The vertical slide of a robot arm hangs on the end of the outer link. This part joins the two. x counts from the link's end face, y from its middle, z from the slide's lower face.

1. Link end: four M8 threads at y ±19 and two 6 mm dowels at y 0, all at z 176 and 222. A cable duct of 22 mm lies at y −34, z 199.
2. Two end plates, 99.9 wide and 25 thick, lie at z 0 to 25 and 280 to 305, with their backs at x 10. Each has M5 threads in its sides at x 21 and 48, and dowels in its back at y ±28, all at mid-thickness.
3. A carriage 98 wide runs between the plates, from x 12 outwards. Below y −25 it is cut away as far as x 46, to pass the limit switches.
4. Two limit switches stand with their feet at x 10, with M3 screws at y −31, z 39, 57, 218 and 236.
5. The slide is assembled first and pushed on from the front.
6. The tool, at x 64, pushes up with 1,500 N.
7. Two a year.

Two plates between two sides and a back make a channel. Stock of 120 × 65 × 10 mm won't do: it is 120 − 2 × 10 = 100 mm wide inside already, which leaves the cutter nothing to take where a wall runs thin. At two a year the channel is milled from a solid block of 6061-T6, to 120 × 65 × 304 mm outside and 100 mm inside, so the plates slide in with 0.1 mm of play.

The carriage passes the web at only 2 mm. The four M8 screws are therefore countersunk. The M5 screws in the sides are countersunk too.

Dowel holes of 6.1 mm let the finished slide be pushed on. The dowels then place it while the screws are tightened.

The ends stand 0.5 mm short of the plates' outer faces, so what is mounted on the plates bears on them and not on the channel. The load makes 1,500 × 0.064 = 96 N m at the link's face, little for four M8. The switches' M3 threads are blind.

CAD program (CadQuery, mm):

```python
"""Slide bracket. A channel, milled from solid; its ends stand a little short of the plates' outer faces.
Here x counts from the arm's elbow axis, so the link's end face lies at x 278; y and z are as in the brief."""

import cadquery as cq

PITCH = {3: 0.5, 4: 0.7, 5: 0.8, 6: 1, 8: 1.25, 10: 1.5}
TAP_DRILL = {3: 2.5, 4: 3.3, 5: 4.2, 6: 5, 8: 6.8, 10: 8.5}
CLEARANCE = {3: 3.4, 4: 4.5, 5: 5.5, 6: 6.6, 8: 9, 10: 11}
SUNK_HEAD = {4: (8.96, 2.5), 5: (11.2, 3), 6: (13.44, 4), 8: (17.92, 5)}  # ISO 10642: head, key
LEAD_IN = 0.5
DOWEL_SLIP = 6.1
SHOULDER_LENGTH = 346
ELBOW_LENGTH = 158
BASE_T = 8
SWITCH_SIZE = (10, 28, 18)
SWITCH_HOLES = 18
SWITCH_GAP = 1
TUBE_W = 120
TUBE_H = 80
LINK_1_Z = BASE_T + SHOULDER_LENGTH
ELBOW_Z = LINK_1_Z + TUBE_H
LINK_2_Z = ELBOW_Z + ELBOW_LENGTH
BRACKET_X, BRACKET_DEPTH, BRACKET_WALL, BRACKET_RELIEF = 278, 65, 10, 0.5
SLIDE_Z, SLIDE_H = 433, 305
BLOCK_BOLT = 8
BLOCK_BOLT_Y = 19
BLOCK_BOLT_Z = 23
DUCT_Y = -34
DUCT_D = 22
PLATE_T = 25
PLATE_SCREWS_X = (299, 326)
PLATE_X = BRACKET_X + BRACKET_WALL
PLATE_DOWEL_Y = 28
TOP_Z = SLIDE_Z + SLIDE_H
CARRIAGE_Z = 613
CORNER_Y = -25
BUFFER_H = 20
POST_H = 30
CARRIAGE_TOP = CARRIAGE_Z + PLATE_T
STROKE_UP = TOP_Z - PLATE_T - CARRIAGE_TOP - POST_H - BUFFER_H
STROKE_DOWN = CARRIAGE_Z - BUFFER_H - SLIDE_Z - PLATE_T
LIMIT_LEAD, LIMIT_THREAD = 3, 6.5  # a limit switch trips so far before its buffer, and leaves a working stroke of 150
LIMIT_LEVELS = (CARRIAGE_TOP + STROKE_UP - LIMIT_LEAD, CARRIAGE_Z - STROKE_DOWN + LIMIT_LEAD)
LIMIT_Y = CORNER_Y - SWITCH_GAP - SWITCH_SIZE[0] / 2


def tapped_hole(size, depth):
    """Blind threads, drilled three pitches deeper."""
    drill_r = TAP_DRILL[size] / 2
    drilled = depth + 3 * PITCH[size]
    return (
        cq.Workplane("XZ")
        .polyline([
            (0, 0), (size / 2, 0), (size / 2, -depth), (drill_r, -depth),
            (drill_r, -drilled), (0, -drilled - 0.6 * drill_r),
        ])
        .close()
        .revolve(360, (0, 0), (0, 1))
        .val()
    )


SWITCH_SPOTS = [(0, s * SWITCH_HOLES / 2) for s in (-1, 1)]
BLOCK_Z = LINK_2_Z + TUBE_H / 2 - SLIDE_Z  # the link's middle, on the bracket
BLOCK_BOLTS = [(s * BLOCK_BOLT_Y, t * BLOCK_BOLT_Z) for s in (-1, 1) for t in (-1, 1)]
BLOCK_DOWELS = [(0, t * BLOCK_BOLT_Z) for t in (-1, 1)]
PLATE_LEVELS = (PLATE_T / 2, SLIDE_H - PLATE_T / 2)
PLATE_SPOTS = [(x, z) for z in PLATE_LEVELS for x in PLATE_SCREWS_X]
WEB_DOWELS = [(y, BLOCK_Z + z) for y, z in BLOCK_DOWELS] + [(s * PLATE_DOWEL_Y, z) for z in PLATE_LEVELS for s in (-1, 1)]
LIMIT_HOLES = [(LIMIT_Y, level - SLIDE_Z + z) for level in LIMIT_LEVELS for _, z in SWITCH_SPOTS]

height = SLIDE_H - 2 * BRACKET_RELIEF
bracket = (
    cq.Workplane("XY", origin=(BRACKET_X, 0, BRACKET_RELIEF))
    .box(BRACKET_DEPTH, TUBE_W, height, centered=(False, True, False))
    .cut(
        cq.Workplane("XY", origin=(PLATE_X, 0, BRACKET_RELIEF))
        .box(BRACKET_DEPTH, TUBE_W - 2 * BRACKET_WALL, height, centered=(False, True, False))
    )
)

# Plate screws, sunk into both side faces
bracket = (
    bracket
    .copyWorkplane(cq.Workplane("XZ", origin=(0, -TUBE_W / 2, 0)))
    .pushPoints(PLATE_SPOTS)
    .cskHole(CLEARANCE[5], SUNK_HEAD[5][0], 90, depth=BRACKET_WALL)
    .copyWorkplane(cq.Workplane("ZX", origin=(0, TUBE_W / 2, 0)))
    .pushPoints([(z, x) for x, z in PLATE_SPOTS])
    .cskHole(CLEARANCE[5], SUNK_HEAD[5][0], 90, depth=BRACKET_WALL)
)

# Web: block bolts, duct, dowels with their lead-in, limit switch threads
limit_thread = tapped_hole(3, LIMIT_THREAD)
result = (
    bracket
    .copyWorkplane(cq.Workplane("YZ", origin=(PLATE_X, 0, 0)))
    .pushPoints([(y, BLOCK_Z + z) for y, z in BLOCK_BOLTS])
    .cskHole(CLEARANCE[BLOCK_BOLT], SUNK_HEAD[BLOCK_BOLT][0], 90, depth=BRACKET_WALL)
    .pushPoints([(DUCT_Y, BLOCK_Z)])
    .hole(DUCT_D, BRACKET_WALL)
    .pushPoints(WEB_DOWELS)
    .cskHole(DOWEL_SLIP, DOWEL_SLIP + 2 * LEAD_IN, 90, depth=BRACKET_WALL)
    .pushPoints(LIMIT_HOLES)
    .cutEach(lambda loc: limit_thread.moved(loc), True)
)
```
